- Job: holds the outer ring of a robot arm's base bearing against the fixed deck, and carries the base motor on the same axis.
- Datum: the deck's underside, on the vertical turning axis.
- Deck: 112 mm opening; six M4 threads on a 131 mm circle, the first at 73°.
- Bearing: 100 x 116 x 8 mm, top face on the datum. Only its outer ring, 110.4 mm inside, may be touched.
- Motor: hangs shaft up, front face 6.2 mm below the datum. Pilot 22 x 3 mm; four M4 threads on a 36 mm circle, one at 65°. Body 48 mm across, 52 from 44 mm behind its face.
- A hub turns inside the bearing: 104 mm across, down to 10.7 mm below the datum. Its underside has a recess 70 mm across, with its roof 0.8 mm above the datum.
- Posts leave 238 mm across.
- Loads: 70 N weight, 5 N m tilting, 6.5 N m motor torque.
- Dry room; two a year.

Bearing seat and motor pilot must share one axis, so I turn both on one piece of 6061 aluminium and drill it afterwards.

The seat is 116 mm across and 7.8 mm deep for an 8 mm ring. The carrier therefore stops 0.2 mm short of the deck, and its six screws clamp the ring and not the flange. Below the seat the bore is 112 mm, which supports the outer ring and clears the inner one.

The motor's face lies higher than the hub's lower edge. A 64 mm boss therefore rises into the hub's 70 mm recess, with 3 mm of room all round and 2 mm above. The motor sits in a 54 mm pocket under a 5 mm web. Its screws are countersunk from above, so nothing stands up toward the turning hub.

The floor round the boss is 4 mm thick and passes 2.5 mm below the hub. A flange 142 mm across and 7 mm thick takes the deck screws.

CAD program (CadQuery, mm):

```python
"""Bearing carrier. Seats the bearing's outer ring against the deck; the base motor hangs in its middle.
z = 0 is the carrier's underside, 17.2 mm below the deck's."""

import cadquery as cq

POST_ANGLE = 43
MOTOR_PILOT_D = 22
MOTOR_PCD = 36
RACE_OD = 116
RACE_B = 8
RACE_CLEAR_D = 112
CARRIER_D, CARRIER_BODY_D, CARRIER_H, CARRIER_FLANGE, CARRIER_PCD = 142, 122, 17, 7, 131
CARRIER_FLOOR, CARRIER_BOSS_D, CARRIER_BOSS_H, CARRIER_POCKET_D, CARRIER_POCKET_H = 4, 64, 16, 54, 11
BASE_MOTOR_ANGLE = 200
CLAMP_GAP = 0.2  # the carrier stays this far off the deck, so that its screws clamp the bearing's outer ring
RACE_SEAT = RACE_B - CLAMP_GAP
CLEAR = {3: 3.4, 4: 4.5, 5: 5.5}
SINK = {3: 6.72, 4: 8.96, 5: 11.2}  # ISO 10642
LEAD = 0.5  # lead-in chamfer


def turned(profile):
    """Half section (radius, height), revolved about z."""
    return cq.Workplane("XZ").polyline(profile).close().revolve(360, (0, 0, 0), (0, 1, 0))


seat, under = CARRIER_H - RACE_SEAT, CARRIER_H - CARRIER_FLANGE
carrier = turned([(MOTOR_PILOT_D / 2, CARRIER_POCKET_H), (CARRIER_POCKET_D / 2, CARRIER_POCKET_H), (CARRIER_POCKET_D / 2, LEAD), (CARRIER_POCKET_D / 2 + LEAD, 0),
                  (CARRIER_BODY_D / 2 - LEAD, 0), (CARRIER_BODY_D / 2, LEAD), (CARRIER_BODY_D / 2, under), (CARRIER_D / 2, under), (CARRIER_D / 2, CARRIER_H),
                  (RACE_OD / 2 + LEAD, CARRIER_H), (RACE_OD / 2, CARRIER_H - LEAD), (RACE_OD / 2, seat), (RACE_CLEAR_D / 2, seat), (RACE_CLEAR_D / 2, CARRIER_FLOOR),
                  (CARRIER_BOSS_D / 2, CARRIER_FLOOR), (CARRIER_BOSS_D / 2, CARRIER_BOSS_H), (MOTOR_PILOT_D / 2, CARRIER_BOSS_H)])
carrier = (
    carrier.copyWorkplane(cq.Workplane("XY", origin=(0, 0, CARRIER_H)))
    .polarArray(CARRIER_PCD / 2, POST_ANGLE + 30, 360, 6)
    .hole(CLEAR[4])
)
carrier = (
    carrier.copyWorkplane(cq.Workplane("XY", origin=(0, 0, CARRIER_BOSS_H)))
    .polarArray(MOTOR_PCD / 2, BASE_MOTOR_ANGLE + 45, 360, 4)
    .cskHole(CLEAR[4], SINK[4], 90)
)

result = carrier
```
